This housing carries a tilting rotor behind the starboard half of a drone's rear wing. Datum: centre of the tilt axis; ahead and up.

A 12 mm spar crosses 248 mm ahead, 23 mm up; a 12 mm torque tube lies 14.5 mm ahead of it, enters from inboard and ends 27 mm past centre. Wing panels meet the housing 33 mm each side, chords 119 mm inboard and 113 mm outboard. Each panel's cable spigot reaches 5 mm into the housing: inboard 24 × 10.8 mm, 224 mm ahead and 22 mm up; outboard 20 × 8.4 mm, 221 mm ahead and 24 mm up.

The drive, 42 mm wide, enters from below. Vertical M3 screws hold it in pairs, 7.6 mm off centre, at 97, 168 and 236 mm ahead (faces 4, 11 and 15 mm up). One more sits on centre, 29 mm ahead, 1 mm down. The supply plug, 16 mm wide and 24 mm long, is glued under the roof on centre, 195 mm ahead, its top 17 mm up. A removable belly starts below a line from 12 mm up at 251 mm ahead to 12 mm down at the axis.

The motor, 22 to 51 mm below the axis, swings aft to 93°. Its base is 40 mm across; the bell, 46 mm across, starts 28 mm below the axis. Thrust reaches 27 N. Forty a year, outdoors.

The rotor's 27 N acts 248 mm behind the spar, so this is a cantilever with 6.7 N m at its root. I print pod and wing stub together in PA12, on its side, and paint it.

The skin is 0.85 mm, but 1.6 mm from 141 to 244 mm ahead of the axis, where the moment runs into the wing. From about 205 mm ahead the wing's skin forms the roof, also 1.6 mm.

Seven holes take heat-set inserts. Six sit in 8 mm bosses. The seventh is in a 12 × 8 mm pillar next to the tilt joint, so the drive's side plates can't sway with the motor. A 1.8 mm bulkhead backs each station, and the foremost reaches up to the wing's skin.

A 12.3 mm bore takes the torque tube, so twist passes straight into it. Aft, the underside is cut away to a pointed lip that ends 22 mm behind the axis and leaves the motor's base 2.7 mm and its bell 4.8 mm at the end of its swing.

The part in CadQuery (millimetres):

```python
"""Starboard rear nacelle, in the aircraft's frame: x to port, y aft, z up; the centre of the tilt axis lies at (-409, 1066, 191)."""

import math
import cadquery as cq

# stations of the nacelle's body: y, half width, top, bottom
REAR_POD = ((793, 0, 211, 211), (801, 17, 214, 204), (820, 24, 217, 198), (870, 25, 219, 190), (920, 25, 219, 183),
            (990, 25, 219, 174), (1040, 25, 219, 171), (1068, 23, 219, 175), (1085, 13, 218, 192), (1093, 0, 213, 213))
POD_FULL, POD_WAIST, POD_X = (2.3, 4.5), 0.42, 409
LEAD, SWEEP, CHORD, TAPER, HEIGHT, RISE, INCIDENCE = 742, 0.1, 153, -0.09, 203, 0.024, 1  # rear wing
THICKNESS, CAMBER, TRAILING_EDGE = 0.135, 0.02, 1.0  # section
REAR_ROOT = 82
POD_WALL = 0.85
BOND, PLAY = 0.15, 0.3  # a side, between printed pieces: the glue line, and the gap of those that come apart
SPAR_SHARE = 0.3
WAY_SHARE = 0.52
SPAR_D = 12
TUBE_PLAY = 0.1
WING_TUBE_D = 12
WING_TUBE_OFFSET = cq.Vector(0, -14.5, -0.3)
WING_TUBE_SPAN = (REAR_ROOT + 3, POD_X + 27)
RIB = 1.8
POD_STUB = 33
WAY = (22, 8.8)
OUTER_WAY = (18, 6.4)
INSERT_D, INSERT_LENGTH = 4, 5.7  # M3 heat-set insert
PIVOT = (POD_X, 1066, 191)
RIB_INSIDE, RIB_SHEET, SPACER_BAR = 19.5, 1.5, 6
BAY = RIB_INSIDE + RIB_SHEET + PLAY
HANGER_X, HANGER_D, BULKHEAD_Z = 7.6, 8, 19  # the drive hangs by its spacers from bulkheads in the nacelle's roof
REAR_SPACERS = ((-97, 1), (-168, 8), (-236, 12))
REAR_PARTING = ((-251, 12), (0, -12))
SUPPLY_PLUG = (16, 24, 8.2)
SUPPLY_PLUG_AT = (0, -195, 12.7)
SADDLE = (6, 14)
REAR_POD_END = ((22, 40), (22, 23), (-17, 9), (-31, -14), (-33, -40))  # leaves the motor's base 2.7 and its bell 4.8 at the aft stop
FORK_HALF_HEIGHT = 7
FORK_HANGER = (-29, SPACER_BAR / 2 - FORK_HALF_HEIGHT)
PILLAR = (12, 8)
BOOM_ROOT, BOOM_WALL = (822, 925), 1.6  # the rear nacelle is thicker where it carries the drive's moment to the spar
SPIGOT_WALL = 1


def bar(start, end, d):
    return cq.Solid.makeCylinder(d / 2, (end - start).Length, start, end - start)


def fair_curve(knots, values):
    """The natural cubic spline through the values."""
    count, steps = len(knots), [b - a for a, b in zip(knots, knots[1:])]
    lean, load, bend = [0.0] * count, [0.0] * count, [0.0] * count
    for i in range(1, count - 1):
        pivot = 2 * (steps[i - 1] + steps[i]) - steps[i - 1] * lean[i - 1]
        kink = 6 * ((values[i + 1] - values[i]) / steps[i] - (values[i] - values[i - 1]) / steps[i - 1])
        lean[i], load[i] = steps[i] / pivot, (kink - steps[i - 1] * load[i - 1]) / pivot
    for i in range(count - 2, 0, -1):
        bend[i] = load[i] - lean[i] * bend[i + 1]

    def at(u):
        i = min(max(sum(knot <= u for knot in knots) - 1, 0), count - 2)
        b = (u - knots[i]) / steps[i]
        a = 1 - b
        return a * values[i] + b * values[i + 1] + ((a ** 3 - a) * bend[i] + (b ** 3 - b) * bend[i + 1]) * steps[i] ** 2 / 6
    return at


def pod_angle(y):
    """A measure along the body that crowds toward its round ends."""
    first, last = REAR_POD[0][0], REAR_POD[-1][0]
    return math.acos(min(max(1 - 2 * (y - first) / (last - first), -1), 1))


def pod_row(y, inset=0.0):
    """Half width, top, bottom and widest line at y, that far inside the skin."""
    knots, sizes = [pod_angle(row[0]) for row in REAR_POD], []
    for column, way in ((1, -1), (2, -1), (3, 1)):
        curve = fair_curve(knots, [row[column] for row in REAR_POD])
        slope = (curve(pod_angle(y + 0.05)) - curve(pod_angle(y - 0.05))) / 0.1
        sizes.append(curve(pod_angle(y)) + way * inset * math.hypot(1, slope))
    half, top, bottom = sizes
    return half, top, bottom, bottom + POD_WAIST * (top - bottom)


def pod_points(y, inset=0.0, count=24):
    half, top, bottom, waist = pod_row(y, inset)
    points = []
    for k in range(count):
        across, up = math.sin(2 * math.pi * k / count), -math.cos(2 * math.pi * k / count)
        power = POD_FULL[up < 0]
        reach = (abs(across) ** power + abs(up) ** power) ** (-1 / power)
        points.append(cq.Vector(POD_X + half * reach * across, y, waist + (top - waist if up > 0 else waist - bottom) * reach * up))
    return points


def ring(points):
    return cq.Wire.assembleEdges([cq.Edge.makeSpline(points, periodic=True, parameters=list(range(len(points) + 1)))])


def pod_body(inset=0.0):
    """The body, or the room that far inside it."""
    first, last = REAR_POD[0][0], REAR_POD[-1][0]
    blunt = 2 * inset
    a, b = pod_angle(first + 0.04 + blunt), pod_angle(last - 0.04 - blunt)
    count = max(round((b - a) / 0.12), 3)
    stations = [first + (last - first) * (1 - math.cos(a + (b - a) * k / count)) / 2 for k in range(count + 1)]
    return cq.Solid.makeLoft([ring(pod_points(y, inset)) for y in stations])


def foil(chord, thick, camber=0.0, inset=0.0, cut=1.0, edge=TRAILING_EDGE):
    """A four-digit section as (aft, up), from the upper trailing edge round the nose; cut ends it at that share of the chord."""
    def point(t):
        s = cut * t * t * (1.5 - 0.5 * t * t)
        half = 5 * thick * (0.2969 * math.sqrt(s) - 0.126 * s - 0.3516 * s ** 2 + 0.2843 * s ** 3 - 0.1036 * s ** 4) + edge * s / 2
        return cq.Vector(chord * s, 4 * camber * chord * s * (1 - s) + math.copysign(half, t), 0)
    points = []
    for k in range(10, -11, -1):
        share = k / 10
        if abs(k) < 10:
            way = (point(share + 0.001) - point(share - 0.001)).normalized()
        else:
            way = (point(share) - point(share * 0.95)).normalized() * share
        points.append(point(share) + cq.Vector(way.y, -way.x, 0) * inset)
    return [(p.x, p.y) for p in points]


def foil_wire(points):
    return cq.Wire.assembleEdges([cq.Edge.makeSpline(points, parameters=list(range(len(points)))),
                                  cq.Edge.makeLine(points[-1], points[0])])


def wing_chord(x):
    return CHORD + TAPER * x


def wing_point(x, aft, up=0.0):
    tilt = math.radians(INCIDENCE)
    return cq.Vector(x, LEAD + SWEEP * x + aft * math.cos(tilt) + up * math.sin(tilt),
                     HEIGHT + RISE * x - aft * math.sin(tilt) + up * math.cos(tilt))


def mean_line(x, share):
    """The point midway between the skins at that share of the chord."""
    chord = wing_chord(x)
    return wing_point(x, share * chord, 4 * CAMBER * chord * share * (1 - share))


def wing_points(x, inset=0.0, cut=1.0):
    chord = wing_chord(x)
    return [wing_point(x, *p) for p in foil(chord, THICKNESS * chord, CAMBER, inset, cut)]


def wing_body(start, end, inset=0.0, cut=1.0):
    return cq.Solid.makeLoft([foil_wire(wing_points(x, inset, cut)) for x in (start, end)], True)


def spar_point(x):
    return mean_line(POD_X, SPAR_SHARE) + cq.Vector(1, SWEEP + SPAR_SHARE * TAPER, RISE) * (x - POD_X)


def chord_plane(x, share):
    """On the mean line: z outboard along the spar, x aft, y up."""
    way, aft = (spar_point(100) - spar_point(0)).normalized(), wing_point(x, 1) - wing_point(x, 0)
    return cq.Plane(mean_line(x, share), aft - way * aft.dot(way), way)


def wing_tube_point(x):
    return spar_point(x) + WING_TUBE_OFFSET


def cable_way(x, start, end, grow, size):
    """A slot through the rib at x, from start to end along the spar."""
    return (cq.Workplane(chord_plane(x, WAY_SHARE)).workplane(offset=start)
            .slot2D(size[0] + 2 * grow, size[1] + 2 * grow).extrude(end - start))


def bulkheads(stations):
    return (cq.Workplane(origin=PIVOT).workplane(offset=BULKHEAD_Z).pushPoints([(0, y) for y in stations])
            .box(60, RIB, 40 - BULKHEAD_Z, centered=(True, True, False)))


def under_parting(grow=0.0):
    """The belly of a nacelle, which comes off as its cover."""
    (y0, z0), (y1, z1) = REAR_PARTING
    return (cq.Workplane("YZ", origin=PIVOT)
            .polyline([(y0 - grow, z0), (y0 - grow, -50), (y1 + grow, -50), (y1 + grow, z1)]).close()
            .extrude(30, both=True))


def pod_end_cut():
    body = (cq.Workplane("YZ", origin=PIVOT)
            .polyline(list(REAR_POD_END) + [(60, -40), (60, 40)]).close().extrude(30, both=True))
    for (y, z), radius in ((REAR_POD_END[2], 20), (REAR_POD_END[3], 4)):
        corner = (PIVOT[0], PIVOT[1] + y, PIVOT[2] + z)
        body = body.edges(cq.selectors.NearestToPointSelector(corner)).fillet(radius)
    return body


def nacelle():
    """A nacelle with its own short length of wing; the joints beside it are filled and painted."""
    stubs = [(POD_X + BAY, POD_X + POD_STUB), (POD_X - POD_STUB, POD_X - BAY)]
    inner = pod_body(0.5)

    # the hollow, less the wing's stubs and the thicker wall of the boom
    boom = (cq.Workplane().box(60, BOOM_ROOT[1] - BOOM_ROOT[0], 70, centered=False)
            .translate((POD_X - 30, BOOM_ROOT[0], 160)).cut(pod_body(BOOM_WALL)))
    room = cq.Workplane(obj=pod_body(POD_WALL))
    for a, b in stubs:
        room = room.cut(wing_body(a, b, 0.3, 0.88))
    room = room.cut(boom)

    shell = (cq.Workplane(obj=pod_body())
             .union(wing_body(POD_X - POD_STUB, POD_X + POD_STUB))
             .cut(room)
             .cut(wing_body(POD_X - BAY, POD_X + BAY, BOOM_WALL, 0.92)))

    stations = [y for y, _ in REAR_SPACERS] + [FORK_HANGER[0]]
    shell = shell.union(bulkheads(stations).intersect(inner))
    # next to the spar the wing's skin is the roof, and the bulkhead reaches up to it
    shell = shell.union(bulkheads([min(stations)])
                        .intersect(wing_body(POD_X - BAY - RIB / 2, POD_X + BAY + RIB / 2, 0.5, 0.92)))

    # on the upper faces of the spacers and of the fork's bar, where the drive is screwed to its nacelle
    hangers = [(x, y, z + SPACER_BAR / 2) for y, z in REAR_SPACERS for x in (HANGER_X, -HANGER_X)]
    fork_hanger = (0, FORK_HANGER[0], FORK_HANGER[1] + SPACER_BAR / 2)
    pillar = (cq.Workplane(origin=PIVOT).workplane(offset=fork_hanger[2]).center(0, fork_hanger[1])
              .rect(*PILLAR).extrude(40 - SPACER_BAR / 2).edges("|Z").fillet(3))
    saddle = (cq.Workplane(origin=PIVOT).workplane(offset=SUPPLY_PLUG_AT[2] + SUPPLY_PLUG[2] / 2)
              .center(*SUPPLY_PLUG_AT[:2])
              .rect(*SADDLE).extrude(25 - SUPPLY_PLUG[2] / 2).edges("|Z").fillet(1))
    bosses = (cq.Workplane(origin=PIVOT).pushPoints(hangers)
              .cylinder(35, HANGER_D / 2, centered=(True, True, False))
              .union(pillar).union(saddle))
    inserts = (cq.Workplane(origin=PIVOT).pushPoints(hangers + [fork_hanger])
               .cylinder(INSERT_LENGTH + 1, INSERT_D / 2, centered=(True, True, False)))
    shell = shell.union(bosses.intersect(inner)).cut(inserts)

    for a, b in stubs:
        shell = shell.cut(wing_body(a + RIB, b - RIB, 1.15, 0.85))

    return (shell
            .cut(bar(spar_point(POD_X - POD_STUB - 2), spar_point(POD_X + POD_STUB + 2), SPAR_D - TUBE_PLAY + 2 * BOND))
            .cut(cable_way(POD_X + POD_STUB, -14, 2, SPIGOT_WALL + BOND, OUTER_WAY))
            .cut(cable_way(POD_X - POD_STUB, -2, 14, SPIGOT_WALL + BOND, WAY))
            .cut(under_parting(PLAY))
            .cut(pod_end_cut())
            .cut(bar(wing_tube_point(WING_TUBE_SPAN[0]), wing_tube_point(WING_TUBE_SPAN[1] + 1), WING_TUBE_D + 2 * BOND)))


result = nacelle().mirror("YZ")
```
